Design the top of a palm-sized ducted drone: air inlet, finger guard and upper motor mount. Heights are from the drone's underside, radii from the duct axis.

Requirements:
- Seat on a duct wall of 29 to 29.85 mm radius that ends at 25.2 mm height.
- Meet a 1 mm thick waist band at 16 mm height: outer radius 47.5 mm, less 1 mm at 30° and every 60° on.
- Take four 1.6 × 8 mm tapping screws from below, heads seated at 3.6 mm, through a deck whose top is at 5.7 mm. Axes are at radius 41.4 mm, 64.7° and every 90° on.
- Hang a motor with its base face at 30 mm: base 11 mm across, three M1.4 holes on a 6.6 mm circle. A 10.6 × 0.5 mm washer lies under the screw heads, and a 13.4 × 0.8 mm disc covers the screws.
- Pass the motor's three 0.8 mm leads, which leave it at 202°, over the duct wall at 177°.
- Clear a 15.4 mm camera bezel at 270°, centred at 13.5 mm.
- Leave room inside the band for the charging socket's mount at 90°, 17.5 mm wide, and for an antenna at 296°, 16 mm long.
- Carry 20 N down on the motor mount. A second rotor, on a motor of its own, passes 3.5 mm below this one.
- Keep a 12 mm round-ended probe off blades at about 20 mm height.
- Stay below 38 mm. 200 a year.

Curved spokes, a hollow ring and screw posts in one piece would need a complex mould. At 200 a year I sinter it in PA12, lying flat so that the lip stays round.

Six spokes in three mirrored pairs run from a 16 mm hub to the lip. Each is an ellipse 2.1 mm wide and 4 mm deep, with the depth along the load, and narrows as it runs into the lip. As a straight bar held at both ends it sees 3.3 N × 12 mm / 3.3 mm³ = 12 MPa at the hub, with some twist on top from the curve.

A guard ring at 20.2 mm radius leaves 11.4 mm to the hub and about 9 mm to the duct, both too narrow for the probe.

The inlet flares on a 30 mm radius. Below it, a skirt 1 mm deep centres the lip on the duct wall. Four 3.6 mm posts stand on the deck and take the screws. Lip and posts seat first, so the seam at the band stays 0.1 mm open.

The part in CadQuery (millimetres):

```python
"""Upper shell."""

import math
import cadquery as cq

OUTER_R = 47.5
HEIGHT = 33
SKIN = [(37.2, 0, 0), (39.3, 0.2, 0.1), (42.5, 1.2, 0.3), (45.1, 3.6, 0.7), (46.6, 7.2, 1), (47.2, 11, 1), (47.2, 14.5, 1),
        (46.9, 17.8, 1), (45.9, 21, 1), (44.3, 24, 0.9), (42.2, 26.6, 0.7), (39.7, 28.6, 0.3), (37.5, 29.6, 0.1), (35, 30.1, 0)]
FACET = (0, 0.05, 0.65, 1, 0.65, 0.05)  # share of the depth at every 10 degrees; a facet lies at 30, 90, 150 ...
FACET_DEPTH = 1
WALL, SKIN_T = 1, 0.85  # band and ribs; shells and duct
BORE_R = 29
DUCT_R = BORE_R + SKIN_T
THROAT_Z, FLARE_END, FLARE_R = 25.9, (36.5, 30.5), 30  # the inlet's flare, which meets the skin in a crease
SEAM_Z = 25.2  # the inlet lip seats on the duct wall
THIN = 0.8  # least wall of the sintered nylon
PLAY = 0.15  # on each side of a lap or slot
LEAD_IN = 0.3
SEAM_GAP = 0.1  # lip and posts seat first, so the outer seams stay this far open
WAIST_Z = 13.5
BAND_H = 5
BAND_Z1 = WAIST_Z + BAND_H / 2
LAP = 1.2
LAP_R = OUTER_R - WALL - PLAY
BEZEL_D = 15.4
BEZEL_BACK = 43.4
SPOKE_LINES = (30, 150, 270)
SPOKE = [(6.2, 3.8, 30.4), (16.6, 11.4, 29.5), (33, 12.6, 27.4)]  # along its pair's line, across it, height
SPOKE_W, SPOKE_H = 2.1, 4
SPOKE_TAPER = (1, 1, 1, 1, 1, 1, 1, 0.9, 0.45)  # share of the width at even steps from hub to lip
GUARD_R, GUARD_Z, GUARD_W, GUARD_H = 20.2, 30.8, 1.7, 2
HUB_D, HUB_H = 16, 4.7
BADGE_D, BADGE_T = 13.4, 0.8
BASE_D = 11
MOTOR_PCD = 6.6
MOTOR_SCREW_D = 1.4
UPPER_MOTOR_Z = 30  # the rotors pass 3.5 apart; a catch by the hubs with 20 N brings them 1.2 closer
HUB_FLOOR, PILOT_H, SHAFT_ROOM = 1.1, 1, 2.4
WASHER_D = 10.6
UPPER_LEAD_AT = 202  # the way the leads leave the motor, beside a spoke
LEAD_LANE, LEAD_LANE_Z = -1.6, 25.7  # where the motor's leads cross the duct wall: offset from the 180 degree line, and height
LEAD_D = 0.8
QUADRANTS = (45, 135, 225, 315)
POST_XY = (39, 14)
POST_D = 3.6
SHELL_SCREW_D = 1.6
SHELL_SCREW_L = 8
SHELL_PILOT = 1.25
DECK_Z = 4.9
DECK_T = 0.8
DECK_TOP = DECK_Z + DECK_T
ESC_BAYS, POWER_BAY = (0, 180), 90
ANTENNA_AT = 296
ANTENNA_L = 16


def polar(radius, angle, z=0):
    return cq.Vector(radius * math.cos(math.radians(angle)), radius * math.sin(math.radians(angle)), z)


def turned(body, angle):
    """The body, turned about the duct."""
    return body.rotate((0, 0, 0), (0, 0, 1), angle)


def cylinder(radius, height, z=0):
    return cq.Workplane("XY", origin=(0, 0, z)).circle(radius).extrude(height)


def plan(radius, depth=FACET_DEPTH, z=0):
    """The ring's outline at one height: a circle with six shallow facets."""
    points = [polar(radius - depth * FACET[k % 6], 10 * k, z) for k in range(37)]
    way = cq.Vector(0, radius * math.radians(10), 0)
    edge = cq.Edge.makeSpline(points, tangents=[way, way], parameters=list(range(37)), scale=False)
    return cq.Wire.assembleEdges([edge])


def hull(inset=0):
    """The ring's skin as one solid with its middle filled; with inset, the room inside a wall of that thickness."""
    sections = []
    for k, (r, z, depth) in enumerate(SKIN):
        before, after = SKIN[max(k - 1, 0)], SKIN[min(k + 1, len(SKIN) - 1)]
        along = cq.Vector(after[0] - before[0], after[1] - before[1], 0).normalized()
        sections.append(plan(r - inset * along.y, depth, z + inset * along.x))
    return cq.Workplane(obj=cq.Solid.makeLoft(sections))


def inlet(drop=0):
    """The air in the bore and its flare; with drop, down to the inside of the lip."""
    return (
        cq.Workplane("XZ")
        .moveTo(BORE_R, THROAT_Z - drop)
        .radiusArc((FLARE_END[0], FLARE_END[1] - drop), FLARE_R)
        .lineTo(FLARE_END[0], HEIGHT)
        .lineTo(0, HEIGHT)
        .lineTo(0, 0)
        .lineTo(BORE_R, 0)
        .close()
        .revolve(360, (0, 0, 0), (0, 1, 0))
    )


def lap(seam, way):
    """The tongue that stands inside the band, downward from the seam if way is -1; cut away at the charging socket and the antenna."""
    rings = [
        cq.Workplane("XY", origin=(0, 0, seam))
        .newObject([plan(radius, z=seam), plan(LAP_R - THIN, z=seam)])
        .toPending()
        .extrude(length)
        for radius, length in ((LAP_R, way * LAP), (LAP_R + 0.35, -way * LAP))
    ]
    # the facets repeat every 60 degrees; at 300 the outline starts and ends within the antenna's gap
    tongue = turned(rings[0].union(rings[1]), 300)
    gap = cq.Workplane("XY", origin=(LAP_R, 0, seam)).box(8, ANTENNA_L + 2, 4 * LAP)
    for angle in (ANTENNA_AT, POWER_BAY):
        tongue = tongue.cut(turned(gap, angle))
    return tongue


def spoke(side):
    path = cq.Edge.makeThreePointArc(*[cq.Vector(u, side * v, z) for u, v, z in SPOKE])
    sections = []
    for k, share in enumerate(SPOKE_TAPER):
        t = k / (len(SPOKE_TAPER) - 1)
        along = path.tangentAt(t)
        across = along.cross(cq.Vector(0, 0, 1))
        sections.append(cq.Wire.makeEllipse(share * SPOKE_W / 2, SPOKE_H / 2, path.positionAt(t), along, across))
    return cq.Workplane(obj=cq.Solid.makeLoft(sections))


def motor_seat():
    """What a hub gives up to its motor, in the motor's coordinates: pilot, notch for the leads, screw holes and a pocket for the washer"""
    pilot_r, washer_r = BASE_D / 2 + PLAY, WASHER_D / 2 + PLAY
    room = (
        cq.Workplane("XZ")
        .polyline([
            (0, -HUB_FLOOR - 3),
            (washer_r, -HUB_FLOOR - 3),
            (washer_r, -HUB_FLOOR),
            (SHAFT_ROOM / 2, -HUB_FLOOR),
            (SHAFT_ROOM / 2, 0),
            (pilot_r, 0),
            (pilot_r, PILOT_H),
            (pilot_r + 1, PILOT_H + 1),
            (0, PILOT_H + 1),
        ])
        .close()
        .revolve(360, (0, 0, 0), (0, 1, 0))
    )
    notch = cq.Workplane("XY", origin=(BASE_D / 2 - 0.5, 0, 0.3)).box(3.5, 3 * LEAD_D + 0.2, 2, centered=(False, True, False))
    screws = cq.Workplane("XY").polarArray(MOTOR_PCD / 2, 60, 360, 3).circle(MOTOR_SCREW_D / 2 + 0.1).extrude(-HUB_FLOOR)
    return room.union(notch).union(screws)


room = hull(SKIN_T).cut(inlet(1.25 * SKIN_T)).cut(cylinder(DUCT_R + PLAY + THIN, HEIGHT))

post_foot = (*POST_XY, DECK_TOP)
post = (
    cq.Workplane("XY", origin=post_foot)
    .circle(POST_D / 2)
    .extrude(HEIGHT)
    .cut(cq.Workplane("XY", origin=post_foot).circle(SHELL_PILOT / 2).extrude(SHELL_SCREW_L - 0.5))
    .cut(cq.Workplane(obj=cq.Solid.makeCone(0.6 * SHELL_SCREW_D, SHELL_PILOT / 2, LEAD_IN, cq.Vector(*post_foot))))
)

above_seam = cq.Workplane("XY", origin=(0, 0, BAND_Z1 + SEAM_GAP)).box(
    3 * OUTER_R, 3 * OUTER_R, HEIGHT, centered=(True, True, False)
)
shell = hull().intersect(above_seam).cut(inlet())

# grille
for angle in SPOKE_LINES:
    for side in (1, -1):
        shell = shell.union(turned(spoke(side), angle))
guard = (
    cq.Workplane("XZ")
    .moveTo(GUARD_R, GUARD_Z)
    .ellipse(GUARD_W / 2, GUARD_H / 2)
    .revolve(360, (0, 0, 0), (0, 1, 0))
)
hub = cylinder(HUB_D / 2, HUB_H, HEIGHT - HUB_H).faces(">Z").edges().fillet(0.4)
shell = shell.union(guard).union(hub)

# hollow ring, with a skirt that centres the lip on the duct wall, and posts for the closing screws
shell = (
    shell.cut(room)
    .cut(cylinder(DUCT_R + 1.5, SEAM_Z - 1))
    .cut(cylinder(DUCT_R + PLAY, SEAM_Z))
    .union(lap(BAND_Z1 + SEAM_GAP, -1))
)
post_room = hull(SKIN_T / 2)
for angle in QUADRANTS:
    shell = shell.union(turned(post, angle).intersect(post_room))
bezel = cq.Workplane("XZ", origin=(0, 1.5 - BEZEL_BACK, WAIST_Z)).circle(BEZEL_D / 2 + PLAY).extrude(8)
shell = shell.cut(bezel)

# hub: recess for the badge, and the motor's seat
shell = shell.cut(cylinder(BADGE_D / 2 + PLAY, BADGE_T, HEIGHT - BADGE_T))
seat = turned(motor_seat().rotate((0, 0, 0), (1, 0, 0), 180), UPPER_LEAD_AT).translate((0, 0, UPPER_MOTOR_Z))
shell = shell.cut(seat)

# the motor's leads are bonded under a spoke, and enter the ring by a notch in the skirt
notch = cq.Workplane("XY", origin=(BORE_R - 1, LEAD_LANE, LEAD_LANE_Z + LEAD_D / 2 + 0.1 - 3)).box(
    3.2, 3 * LEAD_D + 0.6, 3, centered=(False, True, False)
)
shell = shell.cut(turned(notch, ESC_BAYS[1]))

result = shell
```
